Design the fixed ring of a small reducer's output bearing, which sits in a 43 H7 housing bore and takes a 40 N m tilting moment at rest; 3,000 are needed a year. Depths run from the face that carries a brim with a 35.99 mm spigot, 0.6 long, over a 0.5 mm O-ring: 68 crossed rollers, 1.5 × 1.45, circle at 33.2 mm diameter, 4 deep; a 1 mm O-ring runs 7.3 deep on a 33.2 land; the turning inner part is 32.9 across at the rollers, widens to 34.5 from 9.1, and carries a link at 13.5. On a 39 mm circle pass six M2 cap screws with 2 mm heads under the link (0, 90, 135, 180, 270, 315 degrees), M2 × 4 brim screws enter at 45 and 225, optional M1.6 screws at 22.5, 112.5, 202.5 and 292.5, and at 337.5 a 2 × 10 pin, 1 mm proud, locks a 3.99 mm radial plug with a 90 degree head.

The rollers need a hard, true groove in a slim ring. 100Cr6 tube is turned and drilled, the race is induction hardened, and the groove is ground with the plug pinned in, so it has no step.

The 90 degree groove ends in a 0.2 mm radius, clear of the rollers' edges. About 0.8 mm of wall is left before the 2.2 mm screw holes. The rollers enter through a 4 mm radial hole with a conical mouth that stops the plug.

A length of 11 mm puts the cap heads 0.5 mm short of the link. The bore is 33.5 mm, 0.3 clear of the inner part at the rollers and 0.15 at the seal's land, and opens to 35.1 round the wider end.

The seal groove is 35.0 mm across, which leaves 0.9 mm for the 1 mm cord. The register is 36 mm by 1 deep: 0.6 for the spigot and 0.4 for its O-ring. The pin's hole narrows to 1.9 as a stop, then runs through at 1.6 for a punch.

CAD program (FreeCAD, mm):

```python
"""Outer ring. The body, and the outer race of the crossed rollers; z = 0 at its face on the output side, and the brim's face is at z = 11.

Levels named *_Z are measured from the link's seat, which lies 2.5 below z = 0.
"""

import math
import FreeCAD as App
import Part
from FreeCAD import Vector

BODY_D = 43.0
THICKNESS = 15.3
BRIM_T = 1.8
RING_W = 11.0
BRIM_Z = THICKNESS - BRIM_T
RING_Z = BRIM_Z - RING_W
EDGE = 0.2
LEAD_IN = 0.3
HOLE_CHAMFER = 0.1
DRILL_POINT = 140
BOLT_CIRCLE = 39.0
BOLT_D = 2.2
BOLT_ANGLES = (0, 90, 135, 180, 270, 315)
SCREW_ANGLES = (45, 225)
SUNK_ANGLES = (22.5, 112.5, 202.5, 292.5)
M1_6, M2 = 1.6, 2.0
PITCH = {M1_6: 0.35, M2: 0.4}
RING_THREAD, RING_HOLE = 2.8, 4.2  # depths of the thread and of its hole
PLUG_ANGLE = 337.5
PIN_D, PIN_L, PIN_PROUD = 2.0, 10.0, 1.0  # ISO 2338, shut in by the brim; it locks the plug and clocks the brim
PIN_DRILL_D, PIN_DRILL_DEPTH = 1.9, 9.6  # the pin stops where the reamed length ends
PUNCH_D = 1.6  # a punch drives the pin out through this hole
REGISTER_D = 36.0
SPIGOT_L = 0.6
RACE_D = 33.2
RACE_Z = 9.5
RACE_GAP = 0.3  # between the two rings
ROLLER_D = 1.5
RACE_ROOT = 0.2  # radius in the apex, clear of the rollers' edges
RING_BORE = RACE_D + RACE_GAP
PLUG_D = 4.0
PLUG_SEAT = 0.6
SEAL_CORD = 1.0
SEAL_Z, SEAL_GROOVE_W = 6.2, 1.3
SEAL_LAND_D, SEAL_SQUEEZE = 33.2, 0.1  # hardened and ground
SEAL_GROOVE_D = SEAL_LAND_D + 2 * (SEAL_CORD - SEAL_SQUEEZE)
GASKET_GAP = 0.4  # for the O-ring under the spigot
REGISTER_DEPTH = SPIGOT_L + GASKET_GAP
PILOT_D = 34.5
PILOT_L = 4.4
PILOT_ROOM = 0.3  # between the pilot and the outer ring

UP, DOWN = Vector(0, 0, 1), Vector(0, 0, -1)


def polar(radius, angle):
    return radius * math.cos(math.radians(angle)), radius * math.sin(math.radians(angle))


def on_bolt_circle(angles, z=0.0):
    return [Vector(*polar(BOLT_CIRCLE / 2, angle), z) for angle in angles]


def turned(points):
    """The solid of revolution about Z with this outline of (radius, z) points."""
    outline = [Vector(r, 0, z) for r, z in points]
    face = Part.Face(Part.makePolygon(outline + outline[:1]))
    return face.revolve(Vector(0, 0, 0), UP, 360)


def race_section(z):
    """The square track of the crossed rollers, in the XZ plane."""
    reach = (ROLLER_D / 2 - RACE_ROOT) * math.sqrt(2)
    arcs = []
    for angle in (0, 90, 180, 270):
        x, y = polar(reach, angle)
        centre = Vector(RACE_D / 2 + x, 0, z + y)
        points = []
        for turn in (-45, 0, 45):
            dx, dz = polar(RACE_ROOT, angle + turn)
            points.append(centre + Vector(dx, 0, dz))
        arcs.append(Part.Arc(*points))
    edges = []
    for arc, following in zip(arcs, arcs[1:] + arcs[:1]):
        edges.append(arc.toShape())
        edges.append(Part.LineSegment(arc.EndPoint, following.StartPoint).toShape())
    return Part.Face(Part.Wire(edges))


def tapped_hole(size, thread, depth, mouth=HOLE_CHAMFER):
    """What tap drill, tap and countersink take away below z = 0."""
    major, core = size / 2, (size - PITCH[size]) / 2
    point = core / math.tan(math.radians(DRILL_POINT / 2))
    return turned([(0, 0), (major + mouth, 0), (major, -mouth), (major, -thread), (core, -thread),
                   (core, -depth), (0, -depth - point)])


bore, rim, race_z = RING_BORE / 2, BODY_D / 2, RACE_Z - RING_Z
mouth, mouth_depth = PILOT_D / 2 + PILOT_ROOM, PILOT_L + PILOT_ROOM - RING_Z
register, floor = REGISTER_D / 2, RING_W - REGISTER_DEPTH
groove = SEAL_GROOVE_D / 2
groove_low, groove_high = SEAL_Z - RING_Z - SEAL_GROOVE_W / 2, SEAL_Z - RING_Z + SEAL_GROOVE_W / 2

ring = turned([
    (mouth + LEAD_IN, 0), (rim - LEAD_IN, 0), (rim, LEAD_IN),
    (rim, RING_W - EDGE), (rim - EDGE, RING_W),
    (register + EDGE / 2, RING_W), (register, RING_W - EDGE / 2),
    (register, floor), (bore + EDGE, floor), (bore, floor - EDGE),
    (bore, groove_high), (groove, groove_high), (groove, groove_low), (bore, groove_low),
    (bore, mouth_depth + EDGE), (bore + EDGE, mouth_depth),
    (mouth, mouth_depth), (mouth, LEAD_IN),
])
ring = ring.cut(race_section(race_z).revolve(Vector(0, 0, 0), UP, 360))

for position in on_bolt_circle(BOLT_ANGLES, RING_W):
    ring = ring.cut(Part.makeCylinder(BOLT_D / 2, RING_W, position, DOWN))
for position in on_bolt_circle(SCREW_ANGLES, RING_W):
    ring = ring.cut(tapped_hole(M2, RING_THREAD, RING_HOLE).translated(position))
for position in on_bolt_circle(SUNK_ANGLES, RING_W):
    ring = ring.cut(tapped_hole(M1_6, RING_THREAD, RING_HOLE).translated(position))
for position in on_bolt_circle([PLUG_ANGLE], RING_W):
    ring = ring.cut(Part.makeCone(PIN_D / 2 + HOLE_CHAMFER, PIN_D / 2, HOLE_CHAMFER, position, DOWN))
    ring = ring.cut(Part.makeCylinder(PIN_D / 2, PIN_L - PIN_PROUD, position, DOWN))
    ring = ring.cut(Part.makeCylinder(PIN_DRILL_D / 2, PIN_DRILL_DEPTH, position, DOWN))
    ring = ring.cut(Part.makeCylinder(PUNCH_D / 2, RING_W, position, DOWN))

# Loading hole for the rollers
outward = Vector(*polar(1, PLUG_ANGLE), 0)
seat = PLUG_D / 2 + PLUG_SEAT  # radius of the 90 degree countersink at the rim
hole_end = Vector(*polar(RACE_D / 2, PLUG_ANGLE), race_z)
seat_apex = Vector(*polar(rim - seat, PLUG_ANGLE), race_z)
ring = ring.cut(Part.makeCylinder(PLUG_D / 2, rim - RACE_D / 2 + seat, hole_end, outward))
ring = ring.cut(Part.makeCone(0, 2 * seat, 2 * seat, seat_apex, outward))

result = ring
Part.show(result)
```
